The fixed foot of a floor-mounted robot arm; the whole arm turns on it. Datum: mounting face z = 0, turning axis x = y = 0, in mm.
- Floor: eight M20 bolts at (±108, −516), (±392, −200), (±392, 10), (±108, 386); 16 mm pins at (0, −516) and (0, 386).
- Reducer: seat at z 303, spigot 284 x 15, sixteen M12 on 305. Its gear and bolt reach 25 below the seat, in oil.
- End stop: a slider 36 long, with a 70 long damper at each end, travels 144 along x on a 40 rod (y −330, z 392) and a 16 rod (y −372, z 406). Crash force 41 kN along x: 32 from the damper, 9 from the slider's friction on its rods.
- The arm's lug sweeps radii 298 to 340 above z 424; outside radius 140, all else turns above z 444.
- Junction box on a face at y −410; round cover sheets of inside radius 365.
- Connector panel on the same face, below the box: four M5 at x ±132, z 52 and 226.
- Cables: a clamp on the foot at (−250, 0), z 34, with two M6 52 apart along x; from it they lie on the foot round the pedestal, inside the cover sheets, and rise to the arm in a moving loop.
- Zero mark at (0, 355), z 442, for the pin of a gauge cartridge in the arm.
- Loads: 5,500 N m about the axis, 9 kN m tilting, 5.4 kN down.
- 450 a year, indoors.

The frame joins a wide bolt pattern to a round seat 303 mm up, and carries a stop at one side. That is a hollow, branching shape, so I cast it in sand with cores, in ductile iron, which is stiff and holds threads well.

A round pedestal with walls about 16 thick leads the tilting moment into a foot 35 high. The underside is relieved by 3 within a rim 70 wide, so the foot rests near its bolts. Below the reducer's seat an oil room 30 deep clears the 25 that gear and bolt need; its floor is 14 thick.

The stop's cheeks stand 320 apart: 36 + 2 x 70 + 144. Each is 22 thick, and a 14 thick shelf ties them together, since the crash force pushes them sideways. Where the lug passes, the cheeks are cut down to z 421, which leaves 3 mm. In front of the stop, a wall 14 thick gives the junction box its flat face. Feet, seat and bores are machined.

CAD program (build123d, mm):

```python
"""Base frame."""

import math
from collections import namedtuple
from build123d import *

PITCH = {3: 0.5, 4: 0.7, 5: 0.8, 6: 1, 8: 1.25, 10: 1.5, 12: 1.75, 16: 2, 20: 2.5}
CLEAR = {3: 3.4, 4: 4.5, 5: 5.5, 6: 6.6, 8: 9, 10: 11, 12: 13.5, 16: 18, 20: 22}
SEAT_PLAY = 0.02
SLOT_FLOAT = 0.5  # of a second dowel in its slot, each way
DRAFT = math.tan(math.radians(1.5))
UP = (Align.CENTER, Align.CENTER, Align.MIN)
Holes = namedtuple("Holes", "face at d depth kind", defaults=["drill"])  # kind: drill, tap, tap through, ream, spot, step, notch
Seat = namedtuple("Seat", "face d depth lead", defaults=[0.8])  # a bored recess with its lead-in chamfer
Slot = namedtuple("Slot", "face width depth")  # for a second dowel, along its face's x
Key = namedtuple("Key", "width height length sunk")  # DIN 6885


def face(way, x=0, y=0, z=0):
    """The plane through a point that looks along an axis. On side faces the sketch runs along y and z."""
    normal = {"x": Vector(1, 0, 0), "y": Vector(0, 1, 0), "z": Vector(0, 0, 1)}[way[1]] * (1 if way[0] == "+" else -1)
    return Plane((x, y, z), (0, normal.X, 0) if way[1] == "x" else (1, 0, 0), normal)


def polar(radius, angle, about=(0, 0)):
    return about[0] + radius * math.cos(math.radians(angle)), about[1] + radius * math.sin(math.radians(angle))


def radial(radius, angle, z):
    """The plane that touches a cylinder about z; its x runs along the cylinder."""
    return Plane((*polar(radius, angle), z), (0, 0, 1), (*polar(1, angle), 0))


def ring(circle, count, about=(0, 0)):
    return [polar(circle / 2, (k + 0.5) * 360 / count, about) for k in range(count)]


def grid(xs, ys):
    return [(x, y) for x in xs for y in ys]


def oblong(x0, x1, y0, y1, radius=0):
    return [(x0, y0, radius), (x1, y0, radius), (x1, y1, radius), (x0, y1, radius)]


def both_sides(half):
    """An outline from its right half, which rises."""
    return [*half, *[(-p[0], *p[1:]) for p in reversed(half)]]


def corners(points):
    """Each corner of an outline (x, y, radius), with the ways in and out and the angle between them."""
    for k, p in enumerate(points):
        here = Vector(*p[:2])
        into = (here - Vector(*points[k - 1][:2])).normalized()
        out = (Vector(*points[(k + 1) % len(points)][:2]) - here).normalized()
        yield here, into, out, math.atan2(into.cross(out).Z, into.dot(out)), p[2] if len(p) > 2 else 0


def grown(points, by):
    """The outline moved outward."""
    hand = math.copysign(1, sum(c[3] for c in corners(points)))
    moved = []
    for here, into, out, turn, radius in corners(points):
        at = here + Vector(into.Y + out.Y, -into.X - out.X) * (hand * by / (1 + math.cos(turn)))
        moved.append((at.X, at.Y, radius and max(radius + by * hand * math.copysign(1, turn), 0.5)))
    return moved


def outline(points):
    """The face inside an outline with rounded corners."""
    bends, edges = [], []
    for here, into, out, turn, radius in corners(points):
        leg = radius * math.tan(abs(turn) / 2)
        crown = here + (out - into).normalized() * (radius / math.cos(turn / 2) - radius) if radius else None
        bends.append((here - into * leg, crown, here + out * leg))
    for (start, crown, end), following in zip(bends, bends[1:] + bends[:1]):
        if crown is not None:
            edges.append(Edge.make_three_point_arc(start, crown, end))
        if (following[0] - end).length > 1e-5:
            edges.append(Edge.make_line(end, following[0]))
    return Face(Wire(edges))


def prism(points, z0, z1, on=Plane.XY, mode=Mode.ADD):
    extrude(on.offset(z0) * outline(points), abs(z1 - z0), dir=on.z_dir * math.copysign(1, z1 - z0), mode=mode)


def layered(points, layers, on=Plane.XY, mode=Mode.ADD):
    """A loft through one outline at several heights: (z, inset)."""
    loft([on.offset(z) * outline(grown(points, -inset)) for z, inset in layers], ruled=len(layers) == 2, mode=mode)


def drafted(points, z0, z1, on=Plane.XY, mode=Mode.ADD):
    layered(points, [(z0, 0), (z1, abs(z1 - z0) * DRAFT)], on, mode)


def revolved(points, on=Plane.XY, mode=Mode.ADD):
    """A section (r, z, radius) revolved about the plane's normal."""
    revolve(Plane(on.origin, on.x_dir, -on.y_dir) * outline(points), Axis(on.origin, on.z_dir), mode=mode)


def discs(d, z0, z1, on=Plane.XY, at=((0, 0),), mode=Mode.ADD):
    with Locations(*[on.location * Pos(x, y, min(z0, z1)) for x, y in at]):
        Cylinder(d / 2, abs(z1 - z0), align=UP, mode=mode)


def slot_outline(slot):
    r = slot.width / 2
    return oblong(-r - SLOT_FLOAT, r + SLOT_FLOAT, -r, r, r)


def machined(*features):
    for f in features:
        if isinstance(f, Slot):
            prism(slot_outline(f), -f.depth, 0, f.face, Mode.SUBTRACT)
            continue
        if isinstance(f, Seat):
            r = f.d / 2
            mouth = [(r, -f.lead), (r + f.lead, 0)] if f.lead else [(r, 0)]
            revolved([(0, 0), (0, -f.depth), (r, -f.depth), *mouth], f.face, Mode.SUBTRACT)
            continue
        discs(f.d, -f.depth, 0, f.face, f.at, Mode.SUBTRACT)
        if f.kind == "tap":
            discs(round(f.d - PITCH[f.d] + 0.01, 1), -f.depth - 3 * PITCH[f.d], 0, f.face, f.at, Mode.SUBTRACT)
        if f.kind in ("step", "notch"):
            revolved([(0, -f.depth), (f.d / 2, -f.depth), (0, -f.depth - 0.3 * f.d)], f.face.shift_origin(f.face.from_local_coords(tuple(f.at[0]))), Mode.SUBTRACT)


Motor = namedtuple("Motor", "name size diagonal body cap length spigot circle bolt shaft shaft_length key plug kg rating")
MAIN_MOTOR = Motor("Main", 188, 240, 236, 154, 292, 180, 215, 12, 32, 58, Key(10, 8, 36, 5), 23, 26, "3.8 kW 18 Nm at standstill 11 A")
Cyclo = namedtuple("Cyclo", "name carrier body flange flange_from case_circle case_bolts carrier_circle carrier_bolts bolt bolt_length module motor kg rating stage sun")
MAIN = Cyclo("Main", 245, 284, 325, 72, 305, 16, 140, 15, 12, 55, 1.5, MAIN_MOTOR, 44, "size 320, 3136 Nm", "Main", 18)  # 146.7:1
CASE_SEAT = 97
CASE_END = 112
SUMP = 30
A1_CARRIER = 400
CaseSide = namedtuple("CaseSide", "pilot bolts")


def case_side(size, seat):
    """What is machined in the casting that takes a reducer's case."""
    engaged = size.bolt_length - (CASE_SEAT - size.flange_from)
    return CaseSide(Seat(seat, size.body + SEAT_PLAY, CASE_END - CASE_SEAT + 1), Holes(seat, ring(size.case_circle, size.case_bolts), size.bolt, engaged + 3, "tap"))


def oil_sump(size, seat):
    r = size.body / 2 - 3
    revolved([(0, -SUMP), (r - 1.5, -SUMP, 4), (r, 5), (0, 5)], seat, Mode.SUBTRACT)


Clamp = namedtuple("Clamp", "name bore width height pitch")
LOOM_CLAMP = Clamp("Loom clamp half", 34, 70, 48, 52)
CENTRE = [(0, 0)]


def clamp_holes(clamp, on, kind="tap", depth=15):
    return Holes(on, grid((-clamp.pitch / 2, clamp.pitch / 2), [0]), 6, depth, kind)


def notch(on, at=(0, 0)):
    """At an axis's zero, the probe pushes the gauge cartridge's pin into this mark."""
    return Holes(on, [at], 3, 0.5, "notch")


FOOT = both_sides([(150, -552, 20), (322, -345, 60), (335, -300, 10), (418, -268, 15), (420, 50, 40), (300, 290, 200), (140, 420, 40)])
FOOT_WELL = both_sides([(160, -478, 15), (185, -468, 10), (300, -328, 60), (352, -140, 100), (352, 60, 100), (270, 255, 150), (115, 350, 60)])
FOOT_WINDOW = [(192, -440, 4), (288, -322, 10), (300, -245, 4), (192, -335, 6)]
FOOT_HEIGHT, FOOT_FLOOR, FOOT_RIM, FOOT_RELIEF, FOOT_FRONT = 35, 26, 70, 3, -550
FOOT_GAPS = [oblong(-68, 68, -570, -532, 5), oblong(170, 440, -520, -284, 5), oblong(-440, -170, -520, -284, 5)]  # the rim is relieved between the bolt pads
LIFTING_LUGS = [((354, -265), (64, 30), 78), ((386, 64), (34, 36), 54)]  # middle, size, height
LIFTING_THREADS = [Holes(face("+z", z=top), grid((-x, x), [y]), 16, 28, "tap") for (x, y), _, top in LIFTING_LUGS]  # for four swivel eyebolts
FRONT_BOLTS, SIDE_BOLTS, REAR_BOLTS = grid((-108, 108), [-516]), grid((-392, 392), (-200, 10)), grid((-108, 108), [386])
FRONT_PIN, REAR_PIN = (0, FRONT_BOLTS[0][1]), (0, REAR_BOLTS[0][1])
FOOT_SPOTS = Holes(face("+z", z=FOOT_HEIGHT), FRONT_BOLTS + SIDE_BOLTS + REAR_BOLTS, 42, 2, "spot")
FOOT_BOLTS = Holes(FOOT_SPOTS.face, FOOT_SPOTS.at, CLEAR[20], FOOT_HEIGHT + 1)
FOOT_DRAINS = Holes(face("+z", z=FOOT_FLOOR), ring(456, 8) + ring(600, 12)[:8] + ring(600, 12)[10:], 8, FOOT_FLOOR)
FOOT_PINS = Holes(face("-z"), [(x, -y) for x, y in (FRONT_PIN, REAR_PIN)], 16, 22, "ream")
PEDESTAL_TOP, PEDESTAL_R = A1_CARRIER - CASE_SEAT, 170
BASE_SEAT = case_side(MAIN, face("+z", z=PEDESTAL_TOP))
BASE_DRAIN = Holes(radial(PEDESTAL_R + 1, 0, PEDESTAL_TOP - SUMP + 8), CENTRE, 10, 36, "tap through")
DRUM_R = 365
DRUM_Z = (56, 444)
DRUM_SCREW_Z = (134, 366)
DRUM_SCREW_ANGLES = (-57, 87.5)
DRUM_BOLTS = [Holes(radial(DRUM_R, a, 0), grid(DRUM_SCREW_Z, [0]), 6, 12, "tap") for angle in DRUM_SCREW_ANGLES for a in (angle, 180 - angle)]
PORCH_Y, PORCH_WALL, PORCH_TOP, PORCH_HALF, PORCH_INSIDE = -410, 14, 398, 182, 160
PORCH_CHEEK = [(138, PORCH_Y), (150, PORCH_Y, 4), (PORCH_HALF, -388, 6), (PORCH_HALF, -290, 4), (PORCH_INSIDE, -290, 4), (PORCH_INSIDE, -385, 6), (148, PORCH_Y + PORCH_WALL), (138, PORCH_Y + PORCH_WALL)]
PORCH_SHELF, SHELF_Z = oblong(-PORCH_INSIDE - 2, PORCH_INSIDE + 2, PORCH_Y + PORCH_WALL - 1, -294), (346, 360)  # it ties the cheeks together under the stop
CABLE_WINDOW, PANEL_WINDOW = oblong(-132, -8, 273, 339, 15), oblong(-112, 112, 75, 232, 15)
PORCH = face("-y", y=PORCH_Y)
BOX_BOLTS = Holes(PORCH, grid((-146, -12, 12, 146), (262, 390)), 5, 10, "tap")
EARTH_BOLT = Holes(PORCH, [(-85, 261)], 6, 12, "tap")
BONDING_THREAD = Holes(Plane((-166, -399, 200), (0, 0, 1), (-11, -16, 0)), CENTRE, 8, 10, "tap")  # for the cell's earth conductor
PARTITION_BOLTS = Holes(PORCH, grid([-76], (368, 386)), 5, 10, "tap")
PANEL_BOLTS = Holes(PORCH, grid((-132, 132), (52, 226)), 5, 10, "tap")
STOP_Z, STOP_ROD, GUIDE_ROD, STOP_TOP = 392, 40, 16, 421
STOP_AT, GUIDE_AT = (-330, STOP_Z), (-372, 406)
STOP_BORES = [Holes(face(way, x, *at), CENTRE, d, PORCH_HALF - PORCH_INSIDE + 1, kind)
              for at, d, kind in ((STOP_AT, STOP_ROD, "spot"), (GUIDE_AT, GUIDE_ROD, "ream")) for way, x in (("+x", PORCH_HALF), ("-x", -PORCH_HALF))]
A1_NOTCH = notch(face("+z", z=DRUM_Z[1] - 2), (0, DRUM_R - 10))  # on the rear post
BASE_CLAMP = clamp_holes(LOOM_CLAMP, face("+z", -250, 0, FOOT_FLOOR + 8))


def base_casting(stock=0):
    with BuildPart() as part:
        for z in (-stock, FOOT_HEIGHT):
            drafted(FOOT, FOOT_RELIEF, z)
        split(bisect_by=face("+y", y=FOOT_FRONT - stock), keep=Keep.TOP)
        for relief in (grown(FOOT, -FOOT_RIM), *FOOT_GAPS):
            drafted(relief, -5, FOOT_RELIEF, mode=Mode.SUBTRACT)
        drafted(FOOT_WELL, FOOT_HEIGHT + 1, FOOT_FLOOR, mode=Mode.SUBTRACT)
        for side in (1, -1):
            for z in (-5, FOOT_FLOOR + 1):
                layered([(side * x, y, r) for x, y, r in FOOT_WINDOW], [(z, 0), (FOOT_RELIEF, 0.7)], mode=Mode.SUBTRACT)
            for (x, y), (length, width), height in LIFTING_LUGS:
                drafted(oblong(-length / 2, length / 2, -width / 2, width / 2, 6), FOOT_RELIEF, height, face("+z", side * x, y))
        top, ceiling = PEDESTAL_TOP + stock, PEDESTAL_TOP - SUMP - 14
        revolved([(0, 5), (205, 5), (205, FOOT_FLOOR - 1), (PEDESTAL_R + 8, FOOT_FLOOR + 2, 14), (PEDESTAL_R, top), (0, top)])
        revolved([(0, -5), (163, -5), (155, ceiling - 25, 20), (135, ceiling, 20), (0, ceiling)], mode=Mode.SUBTRACT)
        oil_sump(MAIN, BASE_SEAT.pilot.face)
        drafted(oblong(-40, 40, -18, 18, 8), -16, 0, BASE_CLAMP.face)
        # The porch carries the junction box, the trailing stop and the drum's front edges.
        prism(oblong(-140, 140, PORCH_Y, PORCH_Y + PORCH_WALL), 5, PORCH_TOP)
        for side in (1, -1):
            prism([(side * p[0], *p[1:]) for p in PORCH_CHEEK], 5, DRUM_Z[1] - 2)
        prism(PORCH_SHELF, *SHELF_Z)
        prism(oblong(-190, 190, -318, -280), STOP_TOP, DRUM_Z[1], mode=Mode.SUBTRACT)
        prism(oblong(-PORCH_INSIDE + 4, PORCH_INSIDE - 4, PORCH_Y - 1, -370), PORCH_TOP, DRUM_Z[1], mode=Mode.SUBTRACT)
        for window in (CABLE_WINDOW, PANEL_WINDOW):
            prism(window, 1, -PORCH_WALL - 1, PORCH, Mode.SUBTRACT)
        for start, arc, height in ((-60.5, 6, 374), (-125.5, 6, 374), (84, 12, DRUM_Z[1] - 2)):
            post = Plane((0, 0, 0), (*polar(1, start), 0), (*polar(1, start - 90), 0))
            revolve(post * outline(oblong(DRUM_R - 20, DRUM_R, 5, height)), Axis.Z, arc)
    return part.part


with BuildPart() as part:
    add(base_casting())
    machined(*BASE_SEAT, FOOT_SPOTS, FOOT_BOLTS, FOOT_PINS, FOOT_DRAINS, BASE_CLAMP, BASE_DRAIN, *LIFTING_THREADS)
    machined(BOX_BOLTS, EARTH_BOLT, BONDING_THREAD, PARTITION_BOLTS, PANEL_BOLTS, *DRUM_BOLTS, *STOP_BORES, A1_NOTCH)

result = part.part
```
